A robot's wrist is bent by a motor at the elbow, over a metre away. Design the hollow shaft between them, 1,000 a year.

Distances run forward from the rear face of its driving wheel.
- Wheel and ball bearing, 35 mm bore, fill 0 to 54 mm and must be held at both ends. The wheel's key is 10 × 28 mm, its middle at 20 mm.
- Needles of a 35 mm bearing run directly on the shaft from 1,126 to 1,146 mm.
- A bevel gear with 35 mm bore sits from 1,316 to 1,363 mm; same key, middle at 1,332 mm. It slides on.
- Outside, a tube of 40.8 mm bore turns separately from 58 to 1,121 mm.
- Inside, a 20 mm shaft turns at up to 1,800 rpm. Two 20 × 26 × 20 mm needle bearings support it, at 313 to 333 and 1,021 to 1,041 mm.
- Peak torque 49 N m, 1,260 rpm.

Between a 20 mm shaft and a 40.8 mm bore, a 36 × 25 mm tube leaves about 2.4 mm on each side. Sawn 42CrMo4 tube, 1,368 mm long, needs little further work. At peak it twists about 0.4° between its keys.

Only the ends are ground to 35 mm. The wheel and bearing seat is 0.012 mm over size for a press fit, between two circlip grooves 54 mm apart. The front stretch slides. Where the needles run, 32 mm are induction-hardened. Both ends taper to lead into bearings and gears.

The inner bearings sit 340 mm deep from each end. The bore is opened to 26.2 mm up to them, so they slide in freely and press only at their seats.

That leaves just 0.9 mm under the 3.5 mm deep key seats, the tube's weak spot. The keys push on the seats' flanks, with 44 MPa.

The part in CadQuery (millimetres):

```python
"""J5 drive tube. z = 0 is its rear end, 7 mm behind the wheel's rear face. The tables of shafts, grooves and keys count along the forearm, where that face is at 182."""

import math
import cadquery as cq


def sin(degrees):
    return math.sin(math.radians(degrees))


def cos(degrees):
    return math.cos(math.radians(degrees))


def band(bore, outside, start, end):
    return [(bore, start), (outside, start), (outside, end), (bore, end)]


FOREARM = 1660
KEY_WIDTH, KEY_HEIGHT, KEY_DEPTH = 10, 6, 3.5  # DIN 6885: width, height, depth in the shaft
TIGHT = 0.006
GRIP = 0.02  # a drawn cup's seat (N6) is this much under size on the diameter
CIRCLIP_D, CIRCLIP_WIDTH = 33, 1.6
J6_STEADY_OUTSIDE, J6_STEADY_WIDTH = 26, 20  # HK2020-2RS
J6_STEADY_DEPTH = 340
SEAT, STOCK, BORE = 35, 36, 25
START, END = 175, FOREARM - 117
REAR, FRONT = 182, 236  # between these two circlips the shaft is located
SHAFT_TAPER = (1.5, 1.5 * cos(30) / sin(30))  # leads each end into its gear, bearings and seals
DRIVE_KEY = 28
DRIVE_KEYS = (202, FOREARM - 146)  # middles, along the forearm

# The ground stretches (diameter, from, to): tight under the rear gear and bearing, else a sliding fit.
SHAFT_SEATS = [
    (SEAT - 0.01, START, REAR),
    (SEAT + 2 * TIGHT, REAR, FRONT),
    (SEAT - 0.01, FRONT, 244),
    (SEAT - 0.01, 1300, END),
]

# The two circlip grooves (diameter, from, to).
SHAFT_GROOVES = [
    (CIRCLIP_D, REAR - CIRCLIP_WIDTH, REAR),
    (CIRCLIP_D, FRONT, FRONT + CIRCLIP_WIDTH),
]


def spin(profile):
    """Revolves a profile of (radius, height) about the z axis."""
    return cq.Workplane("XZ").polyline(profile).close().revolve(360, (0, 0, 0), (0, 1, 0))


def make_key(middle):
    plane = cq.Plane(origin=(SEAT / 2 - KEY_DEPTH, 0, middle), xDir=(0, 0, 1), normal=(1, 0, 0))
    return cq.Workplane(plane).slot2D(DRIVE_KEY, KEY_WIDTH).extrude(KEY_HEIGHT)


length, r, (drop, run) = END - START, SEAT / 2, SHAFT_TAPER

shaft = cq.Workplane("XY").circle(STOCK / 2).circle(BORE / 2).extrude(length)
for d, start, end in SHAFT_SEATS + SHAFT_GROOVES:
    shaft = shaft.cut(spin(band(d / 2, STOCK, start - START, end - START)))
for end, inward in ((0, run), (length, -run)):
    shaft = shaft.cut(spin([(r - drop, end), (r, end), (r, end + inward)]))
for middle in DRIVE_KEYS:
    shaft = shaft.cut(make_key(middle - START))

# way in and steady seat, from each end
way_in = (J6_STEADY_OUTSIDE + 0.2) / 2
way_in_depth = J6_STEADY_DEPTH - J6_STEADY_WIDTH - 2
steady_seat = (J6_STEADY_OUTSIDE - GRIP) / 2
for end, inward in ((0, 1), (length, -1)):
    profile = [
        (0, 0),
        (way_in, 0),
        (way_in, way_in_depth),
        (steady_seat, way_in_depth),
        (steady_seat, J6_STEADY_DEPTH + 0.5),
        (0, J6_STEADY_DEPTH + 0.5 + 0.6 * steady_seat),
    ]
    shaft = shaft.cut(spin([(x, end + inward * z) for x, z in profile]))

result = shaft
```
